The moving half of a drone arm's hinge carries the outboard tube. Its datum is on the arm's axis abreast of the pin, x outward. A bush of 6.96 mm stands upright at y = 25 between lugs 28.3 mm apart that are rounded to a 7 mm radius about it, and this half turns 113 degrees on it. Open, it butts against the fixed half at x = 3. The fixed half's tongue covers the side away from the pin to x = 37, with a bore of 38.6 mm that widens slightly. A ring from x = 12.5 outward, with an M42 x 2 thread and a 3 degree cone that would be 46 mm across at x = 3, locks both together. A carbon tube, 35 mm outside and 32.5 inside, starts at x = 7, and leads run through it. The rotor lifts 150 N, 431 mm out. Outdoors, wet; 1,200 a year.

At full thrust the joint carries 150 x 0.431 = 65 N·m. With 1,200 a year and this shape, I mould it in PA6-GF30. Moulding alone would not hold the fits, so the tube's socket is bored to 35.15 mm and the M42 thread cut in one chucking, which keeps ring and tube in line. The bush's hole is reamed to 7 mm.

The side towards the pin forms half of the locking cone. The other side is cut back to a bed for the tongue, so the ring wedges both as one round body. The knuckle, 28 mm high, is the weak place. A fillet of R2.5 ties it to the cone, and a 3 mm heel at each end ties it to the butt face. Between the heels it is cored out, so that the section cools evenly. I estimate over 90 MPa there against 110 for moist material, so the first mouldings need a proof load. The tube is glued and held by two rivets, countersunk to pass under the ring.

The model, in CadQuery:

```python
"""Fold outer."""

from math import cos, radians, sin, tan
import cadquery as cq

DRAFT = 1  # moulded faces
CORE_DRAFT = 0.6  # bores and ribs
RIVET_HOLE = 4.1
HINGE_Y = 25
CABLE_BORE = 32
BUTT, TONGUE_END, TONGUE_BORE = 3, 37, 38.6
LOCK_D = 46
LOCK_TAPER = 3
LOCK_THREAD = 42
KNUCKLE_R = 7
KNUCKLE_H = 14
BUSH_D = 7
KNUCKLE_ROOT = 2.5
HEEL_SLOPE = 35
HEEL_T = 3
HEEL_CORE, HEEL_ARCH = 5.5, (18, 18.8)  # the hollow between the heels: its floor, and its arch at the ends and in the middle
SOCKET_END, SOCKET_BORE, SOCKET_FLOOR = 55.5, 35.15, 7
SOCKET_RIVET_X = 26
SOCKET_RIVET_ANGLES = (45, -45)
SUNK_D = 8.6


def polar(r, angle):
    return r * cos(radians(angle)), r * sin(radians(angle))


def turned(profile):
    """A body of revolution about X from (radius, length) corners."""
    return cq.Workplane("XY").polyline([(x, r) for r, x in profile]).close().revolve(360, (0, 0, 0), (1, 0, 0))


def countersunk(d, sink, depth, at):
    """A hole along -y with a 90 degree countersink of that diameter."""
    profile = [(0, 1), (sink / 2 + 1, 1), (d / 2, (d - sink) / 2), (d / 2, -depth), (0, -depth)]
    return cq.Workplane("XY", origin=at).polyline(profile).close().revolve(360, (0, 0, 0), (0, 1, 0))


def lock_cone(x):
    """The radius of the two halves where the collar grips them."""
    return LOCK_D / 2 - (x - BUTT) * tan(radians(LOCK_TAPER))


def tongue_bed(x):
    """The radius at which the inner half's tongue lies on the outer half."""
    return TONGUE_BORE / 2 + (x - BUTT) * tan(radians(CORE_DRAFT))


def heel_point(along):
    """A point on the heel, measured from where it leaves the knuckle's round."""
    x, y = polar(KNUCKLE_R, 270 - HEEL_SLOPE)
    dx, dy = polar(along, -HEEL_SLOPE)
    return x + dx, HINGE_Y + y + dy


def heel_core():
    """It cores the knuckle's root between the heels, from the butt face."""
    (end, crown), half = HEEL_ARCH, KNUCKLE_H - HEEL_T
    arch = (
        cq.Sketch()
        .segment((end, half), (0, half))
        .segment((0, half), (0, -half))
        .segment((0, -half), (end, -half))
        .arc((end, -half), (crown, 0), (end, half))
        .assemble()
        .vertices()
        .fillet(1)
    )
    return (
        cq.Workplane("YZ", origin=(HEEL_CORE, 0, 0))
        .placeSketch(arch)
        .extrude(-(HEEL_CORE + KNUCKLE_R), taper=-CORE_DRAFT)
        .faces(">X")
        .edges()
        .fillet(0.8)
    )


LOCK_STEP, LOCK_TO = TONGUE_END + 0.5, SOCKET_END - 1.3  # where the cone and the thread end


def fold_outer_moulding():
    part = turned((
        (0, BUTT), (LOCK_D / 2, BUTT), (lock_cone(LOCK_STEP), LOCK_STEP),
        (LOCK_THREAD / 2, LOCK_STEP + 0.5), (LOCK_THREAD / 2, LOCK_TO),
        (LOCK_THREAD / 2 + LOCK_TO - SOCKET_END, SOCKET_END), (0, SOCKET_END),
    )).rotate((0, 0, 0), (1, 0, 0), 180)

    # the bed of the other half's tongue
    upper = cq.Workplane("XY", origin=(0, 0.2, 0)).box(100, 50, 100, centered=(True, False, True))
    bed = turned(((tongue_bed(0), 0), (30, 0), (30, LOCK_STEP), (tongue_bed(LOCK_STEP), LOCK_STEP))).cut(upper)
    part = part.cut(bed)

    # room for the other half's knuckles
    for side in (1, -1):
        room = cq.Solid.makeCone(
            KNUCKLE_R + 0.4, KNUCKLE_R + 0.7, 14,
            cq.Vector(0, HINGE_Y, side * KNUCKLE_H), cq.Vector(0, 0, side),
        )
        part = part.cut(cq.Workplane(obj=room))

    knuckle = (
        cq.Workplane("XY")
        .moveTo(0, HINGE_Y + KNUCKLE_R)
        .threePointArc((-KNUCKLE_R, HINGE_Y), heel_point(0))
        .lineTo(*heel_point(10))
        .lineTo(KNUCKLE_R + 0.8, 17)
        .lineTo(KNUCKLE_R + 0.8, HINGE_Y + KNUCKLE_R)
        .close()
        .extrude(KNUCKLE_H, both=True, taper=CORE_DRAFT)
    )
    # the root, where the knuckle's back meets the lock cone
    root = cq.selectors.BoxSelector((KNUCKLE_R + 0.5, 17, -KNUCKLE_H), (KNUCKLE_R + 1, 23, KNUCKLE_H))
    part = part.union(knuckle).edges(root).fillet(KNUCKLE_ROOT)

    # the cable's way through the butt
    part = part.cut(turned((
        (0, BUTT), (CABLE_BORE / 2 - 0.2, BUTT), (CABLE_BORE / 2, SOCKET_FLOOR + 0.3), (0, SOCKET_FLOOR + 0.3),
    )))
    part = part.cut(heel_core())

    # wells core the knuckle's free corner
    depth = KNUCKLE_H - 1.3 + 1
    for side in (1, -1):
        well = cq.Solid.makeCone(
            1.2, 1.2 - depth * tan(radians(DRAFT)), depth,
            cq.Vector(5, HINGE_Y + 4.2, side * (KNUCKLE_H + 1)), cq.Vector(0, 0, -side),
        )
        part = part.cut(cq.Workplane(obj=well))
    return part


SOCKET_PROFILE = ((SOCKET_BORE / 2 + 0.5, SOCKET_END), (SOCKET_BORE / 2, SOCKET_END - 0.5), (SOCKET_BORE / 2, SOCKET_FLOOR), (0, SOCKET_FLOOR))


def make_fold_outer():
    part = fold_outer_moulding().cut(turned((*SOCKET_PROFILE, (0, SOCKET_END))))
    part = part.cut(cq.Workplane("XY", origin=(0, HINGE_Y, 0)).circle(BUSH_D / 2).extrude(KNUCKLE_H + 1, both=True))
    rivet = countersunk(RIVET_HOLE, SUNK_D, 6, (SOCKET_RIVET_X, lock_cone(SOCKET_RIVET_X), 0))
    for angle in SOCKET_RIVET_ANGLES:
        part = part.cut(rivet.rotate((0, 0, 0), (1, 0, 0), angle))
    return part


result = make_fold_outer()
```
